At least 20 ml of acetone and photoresist drawn off with a spin coater's vacuum must collect where the user can see it, in a vessel that gloved hands unscrew and empty. In mm from the underside of the trap's head, up positive, the head offers a recess of 53.2 diameter up to 3 for a 50 × 2 O-ring, then an M52 × 1.5 thread up to 12; an inlet spout passes at 13.5, and a caged 20 mm float hangs down to −3.7, with screw heads out to a 35 circle, and shuts the line when liquid stands at 9.7. The bench is at −28, and the vessel must drop onto it and slide out beneath the float; inside is up to 87 kPa below atmosphere, and 200 are needed a year.

Natural polypropylene stands acetone and lets the level show through, but only below the head: the first 7 mm, or about 11 ml. The other 9 ml of the 20 rise out of sight inside the aluminium head, so the cup misses that part of the brief. To meet it, the machine must stand 6 mm higher on its feet, which puts the bench at −34, and the cup's body must grow from 10 to 16 mm. The 13 mm inside it below the head then hold 21.6 ml, or 20.6 ml with float and screw heads in it, and the cup, 28 mm high under 30.3 mm, still slides out. Until then the user must be told to empty it once the liquid reaches the head's underside. At 200 a year I turn it from rod rather than pay for a mould.

The height is tight. Standing on the bench, the cup has 24.3 mm under the float; I make it 22 mm, so it slides out with 2.3 mm to spare. The volume therefore comes from width: a 46 mm bore, 16.7 mm deep up to the shut-off level, holds 27.8 ml, or about 25 ml with float and screws in it.

The rim ends 1.5 mm under the spout, so liquid falls inside and not onto the thread. A 50 mm neck squeezes the O-ring from 2 to 1.6 mm, and the 58 mm flange stops against the head.

Vacuum presses the cup upward, which relieves the thread. The 3 mm floor, taken as clamped at its edge, sees 0.75 × 0.087 × 23² / 3² = 3.8 MPa. Twelve flutes, 1.5 mm deep, give gloves a grip.

The model, in CadQuery:

```python
"""Trap cup."""

import cadquery as cq

CUP_THREAD = 52  # M52 x 1.5
BREAK = 0.5  # chamfer on machined edges

CUP_D, CUP_BORE, CUP_H, CUP_FLOOR = 58, 46, 10, 3  # holds 25 ml when the float shuts
CUP_THREAD_H, CUP_NECK_H = 9.5, 12
CUP_FLUTES, CUP_FLUTE_D, CUP_FLUTE_PCD = 12, 8, 63  # finger grip
CUP_RING = (50, 2)
CUP_GROOVE_W = 3

thread = (
    cq.Workplane("XY", origin=(0, 0, CUP_GROOVE_W))
    .circle(CUP_THREAD / 2)
    .extrude(CUP_THREAD_H - CUP_GROOVE_W)
    .faces(">Z")
    .edges()
    .chamfer((CUP_THREAD - CUP_RING[0]) / 2)
)
neck = cq.Workplane("XY").circle(CUP_RING[0] / 2).extrude(CUP_NECK_H)

# translucent, and unscrewed by hand; on the bench it slides out under the float
cup = (
    cq.Workplane("XY")
    .circle(CUP_D / 2)
    .extrude(-CUP_H)
    .edges("%CIRCLE")
    .chamfer(BREAK)
    .union(neck)
    .union(thread)
)
cup = (
    cup.faces(">Z")
    .workplane()
    .hole(CUP_BORE, CUP_NECK_H + CUP_H - CUP_FLOOR)
)
cup = (
    cup.faces(">Z")
    .workplane()
    .polarArray(CUP_FLUTE_PCD / 2, 0, 360, CUP_FLUTES)
    .hole(CUP_FLUTE_D)
)

result = cup
```
